This is the cover of a power junction block on a drone's hopper. The block is filled with liquid resin, and the cover is pressed in while the resin is wet.

Heights count up from the lower of two M5 bolts; the upper is at 91 mm. The block's open face is 70 mm wide from 12.6 to 88 mm, and a 20 mm wide ear round the bolts runs from -9 to 99 mm. Metal sleeves 8 mm across surround the bolts and stand 2.8 mm proud of that face. A metal plate is clamped against the sleeves' ends and must not load the cover. Three channels, 22.4 mm high, have their middles at 26.3, 50.3 and 74.3 mm. In each a flat bar, 22 mm high, lies 3.2 mm below the open face, and it must stay on its seat until the resin sets. Leads are soldered to the bars beyond 8 mm from the centre line. A battery strap, 16 × 1 mm, passes across behind the plate at 16 mm. 96 a year.

Closing the block is the easy half; the cover must also hold three bars down while the resin cures. I print it in PA12, so pads and groove cost no tooling.

Its outline repeats the block's, ears included. It is 2.5 mm thick, so its outer face lies 0.3 mm below the sleeves' ends, and the bolts' load goes through metal. Flush is too tight for a print: a 2.8 mm cover that comes out 0.2 mm too thick stands proud of the sleeves, and the plate then loads it. Here the same error still leaves 0.1 mm of air under the plate. The sleeves pass through 8.3 mm holes.

On the inside three pads reach down 3.2 mm and touch the bars. Each is 10 mm wide, to stay clear of the soldered leads, and 20 mm high, a little less than the bar. Resin flows round them and bonds to the cover, so it needs no screws of its own.

Across the outer face runs a groove 18 mm high and 1 mm deep. With the 0.3 mm above the face, the strap has 1.3 mm of room. It slides through under the plate without lifting it, and 1.5 mm of nylon remains.

The part in CadQuery (millimetres):

```python
"""Station lid. Is bedded in the wet potting, and holds the bars on their seats; the sleeves' ends, where the plate bears, are z = 0.

y points up, and y = 0 lies 45 above the lower bolt, whose height in the constants below is 674."""

import cadquery as cq

SLEEVE_D = {4: 6, 5: 8}  # sleeves for M4 and M5
SLEEVE_PLAY = 0.3
RUN_ZS = (750, 726, 702)  # heights of the plus, minus and signal cables
RUN_D = 8  # 6 AWG
BLOCK_WIDTH = 70
BLOCK_ZS = (665, 773)
BLOCK_BOLT_ZS = (674, 765)
BLOCK_EAR = 20  # width round a bolt
BLOCK_WALL = 2.5  # above and below the channels
BLOCK_CORNER = 4
LID_T = 2.8  # with its gap to the plate
LID_GAP = 0.3  # the outer face lies so far below the sleeves' ends, so that a thick print stays clear of the plate
BAR = (2, 44, 22)  # bus bar
BAR_SLOTS = {"tap": (7.8, 2.5), "ring": (1.7, 5), "feed": (-6.5, 5)}  # height and width; each conductor lies in a slot of its own, and is soldered along both sides
BAR_ZS = tuple(z - BAR_SLOTS["ring"][0] for z in RUN_ZS)
BAR_SEAT = 10  # between block and lid
LID_PAD = (BAR_SEAT, BAR[2] - 2)
CHANNEL = (RUN_D + 0.4, BAR[2] + 0.4)  # depth and height
ESC_PLATE_Z = 719
STRAP_ZS = (690, 782)
STRAP = (16, 1)


def station_outline(top, thickness):
    """Block and lid as seen from outside, with y = 0 at the height ESC_PLATE_Z: a body round the channels, and an ear for each bolt. Reaches down from the height top by thickness."""
    return (
        cq.Workplane("XY", origin=(0, 0, top))
        .pushPoints([(0, BAR_ZS[1] - ESC_PLATE_Z)])
        .rect(BLOCK_WIDTH, BAR_ZS[0] - BAR_ZS[2] + CHANNEL[1] + 2 * BLOCK_WALL)
        .extrude(-thickness)
        .pushPoints([(0, sum(BLOCK_ZS) / 2 - ESC_PLATE_Z)])
        .rect(BLOCK_EAR, BLOCK_ZS[1] - BLOCK_ZS[0])
        .extrude(-thickness)
        .edges("|Z")
        .filter(lambda edge: abs(edge.Center().x) < BLOCK_EAR)
        .fillet(BLOCK_CORNER)
        .pushPoints([(0, z - ESC_PLATE_Z) for z in BLOCK_BOLT_ZS])
        .hole(SLEEVE_D[5] + SLEEVE_PLAY)
    )


pads = (
    cq.Workplane("XY", origin=(0, 0, -LID_T))
    .pushPoints([(0, z - ESC_PLATE_Z) for z in BAR_ZS])
    .rect(*LID_PAD)
    .extrude(-(CHANNEL[0] - BAR[0]) / 2)
)

# way for the lower strap
strap_way = (
    cq.Workplane("XY", origin=(0, STRAP_ZS[0] - ESC_PLATE_Z, 0))
    .rect(BLOCK_WIDTH, STRAP[0] + 2)
    .extrude(-(STRAP[1] + 0.3))
)

lid = station_outline(-LID_GAP, LID_T - LID_GAP).union(pads).cut(strap_way)

result = lid
```
